- When a welding gun is parked off its robot, this lug sticks out behind and rests on a support.
- It stands on the rear edge of the gun's side plate, which is aluminium, 19.05 mm thick. One M8 thread, at least 15 deep, is available in the middle of that edge.
- The support begins 30 mm behind the edge and needs at least 25 mm of lug to hold.
- The lug must not stand out past either face of the side plate.
- Worst case: the whole gun, 115 kg, hangs on the lug's end.
- Knocks from steel supports; weld spatter.
- 500 pieces a year.

The lug is a short cantilever on a single screw, so the joint decides its size.

It is sawn from flat steel bar, 19.05 × 25.4 mm, with the taller side upright. Its width equals the plate's, so nothing stands out. It is 64 mm long, which gives the support 34.

The gun on the very end asks 1,128 N × 64 mm = 72 N m. An M8 screw of class 12.9 clamps with about 30 kN, and the foot starts to gape at 30,000 × 25.4 / 6 = 127 N m. So the joint stays shut.

The screw passes lengthwise through the lug, with its head sunk 9 mm into the end, where the support can't touch it. An M8 × 70 then reaches 15 mm into the aluminium. Steel bears the knocks; blackening is finish enough.

The part in build123d (millimetres):

```python
"""Rest lug, drawn on end: its foot, on the plate's edge, is at z = 0, z runs backward from there, and y is upright in use."""

import math
from functools import cache
from typing import NamedTuple
from build123d import *

PITCH = {3: 0.5, 4: 0.7, 5: 0.8, 6: 1, 8: 1.25, 10: 1.5, 12: 1.75, 16: 2, 20: 2.5}
CLEARANCE = {3: 3.4, 4: 4.5, 5: 5.5, 6: 6.6, 8: 9, 10: 11, 12: 13.5, 16: 17.5, 20: 22}
COUNTERBORE = {5: 10, 6: 11, 8: 15, 10: 18, 12: 20, 16: 26, 20: 33}
GUN_PLATE = 19.05
REST_LUG = (25.4, 64)
ADD, CUT, KEEP = Mode.ADD, Mode.SUBTRACT, Mode.INTERSECT
FEATURES = []


def note(kind, **sizes):
    FEATURES.append(dict(kind=kind, **sizes))


def point(axis, level, at=(0, 0)):
    """The point at that level along an axis; at gives the other two coordinates, in the order x, y, z."""
    spot = list(at)
    spot.insert("xyz".index(axis[-1]), level)
    return Vector(*spot)


def plane(way, level=0, at=(0, 0)):
    """The plane that looks along way, such as "-y"."""
    return Plane(point(way, level, at), x_dir=point(way, 0, (1, 0)), z_dir=point(way, -1 if way[0] == "-" else 1))


def both(size):
    return -size, size


def rect(us, vs, radius=0):
    return [(us[0], vs[0], radius), (us[1], vs[0], radius), (us[1], vs[1], radius), (us[0], vs[1], radius)]


def line(axis, level, corners, closed=True):
    """A wire through corners, each rounded with its radius."""
    spots, ends, edges = [point(axis, level, c[:2]) for c in corners], [], []
    for k, (corner, spot) in enumerate(zip(corners, spots)):
        if len(corner) < 3 or not corner[2]:
            ends.append((spot, None, spot))
            continue
        back, ahead = (spots[k - 1] - spot).normalized(), (spots[(k + 1) % len(spots)] - spot).normalized()
        half = math.acos(back.dot(ahead)) / 2
        leg, crown = corner[2] / math.tan(half), corner[2] / math.sin(half) - corner[2]
        ends.append((spot + back * leg, spot + (back + ahead).normalized() * crown, spot + ahead * leg))
    for k, (start, middle, end) in enumerate(ends):
        if middle is not None:
            edges.append(Edge.make_three_point_arc(start, middle, end))
        onward = ends[(k + 1) % len(ends)][0]
        if (closed or k + 1 < len(ends)) and (onward - end).length > 1e-6:
            edges.append(Edge.make_line(end, onward))
    return Wire(edges)


def sketch(axis, level, corners):
    return Face(line(axis, level, corners))


def slab(axis, corners, span, mode=ADD):
    """Extrudes an outline along an axis, between two levels."""
    extrude(sketch(axis, span[0], corners), span[1] - span[0], dir=point(axis, 1), mode=mode)


def rod(axis, d, span, at=(0, 0), mode=ADD):
    """A cylinder along an axis, or one at each of several places."""
    add([Solid.make_cylinder(d / 2, abs(span[1] - span[0]), plane(axis, min(span), spot)) for spot in (at if isinstance(at, list) else [at])], mode=mode)


def round_body(where, profile):
    return where.location * Solid.revolve(sketch("y", 0, [(c[0] / 2, *c[1:]) for c in profile]), 360, Axis.Z)


def sawn(axis, size, span, at=(0, 0), wall=0, mitre=0, ground_from=0):
    """A length of bar or tube: size is a diameter, or the two sides. Mitred ends are parallel, on a length along x."""
    slant = size[0] * math.tan(math.radians(mitre)) if mitre else 0
    for less, mode in [(0, ADD), (wall, CUT)][:1 + bool(wall)]:
        if isinstance(size, tuple):
            slab(axis, rect(*[(c - s / 2 + less, c + s / 2 - less) for c, s in zip(at, size)], 2 * wall - less), (span[0] - slant, span[1] + slant), mode)
        else:
            rod(axis, size - 2 * less, span, at, mode)
    if mitre:
        slab("z", [(span[0] - slant, -size[0]), (span[1] - slant, -size[0]), (span[1] + slant, size[0]), (span[0] + slant, size[0])], both(size[1]), KEEP)
    note("sawn", axis=axis, size=size, span=span, at=at, wall=wall, mitre=mitre, ground_from=ground_from)


def holes(planes, d, depth, blind=False, reamed=False):
    """Drills into each plane; a blind hole ends in the drill's point."""
    add([round_body(p, [(0, -depth - 0.3 * d * blind), (d, -depth), (d, 1), (0, 1)]) for p in planes], mode=CUT)
    note("holes", planes=planes, d=d, depth=depth, blind=blind, reamed=reamed)


def spotfaces(planes, d, height):
    add([Solid.make_cylinder(d / 2, height, p) for p in planes], mode=CUT)
    note("spotfaces", planes=planes, d=d, height=height)


class Bolts(NamedTuple):
    """A set of like screws: their heads bear on the seats, and their thread takes hold grip below."""
    size: int
    length: int
    grip: float
    seats: list
    standard: str = "ISO4762"

    def at(self, *places):
        """The same set, seen from the frame in which its piece has these places."""
        return self._replace(seats=[Plane(where * seat.location) for where in places for seat in self.seats])

    @property
    def mouths(self):
        return [seat.offset(-self.grip) for seat in self.seats]

    @property
    def depth(self):
        return math.ceil(self.length - self.grip + 1.5 * PITCH[self.size])

    @property
    def name(self):
        return {"ISO4762": "Screw", "ISO7380": "Button screw", "ISO4026": "Set screw", "ISO4017": "Hex bolt"}[self.standard] + f" M{self.size}x{self.length}"


def bolts(size, length, way, head, grip, spots, standard="ISO4762"):
    return Bolts(size, length, grip, [plane(way, head, spot) for spot in spots], standard)


def drilled(screws, sunk=0, back=False):
    """Clearance holes for a set of screws, counterbored or spot-faced if sunk, or drilled from the back."""
    if sunk:
        spotfaces(screws.seats, COUNTERBORE[screws.size], sunk)
    holes([-mouth for mouth in screws.mouths] if back else screws.seats, CLEARANCE[screws.size], screws.grip)


REST_LUG_SCREW = bolts(8, 70, "+z", REST_LUG[1] - 9, REST_LUG[1] - 9, [(0, 0)])


@cache
def make_rest_lug():
    height, length = REST_LUG
    with BuildPart() as lug:
        sawn("z", (GUN_PLATE, height), (0, length))
        drilled(REST_LUG_SCREW, sunk=length - REST_LUG_SCREW.grip)
    return lug.part


result = make_rest_lug()
```
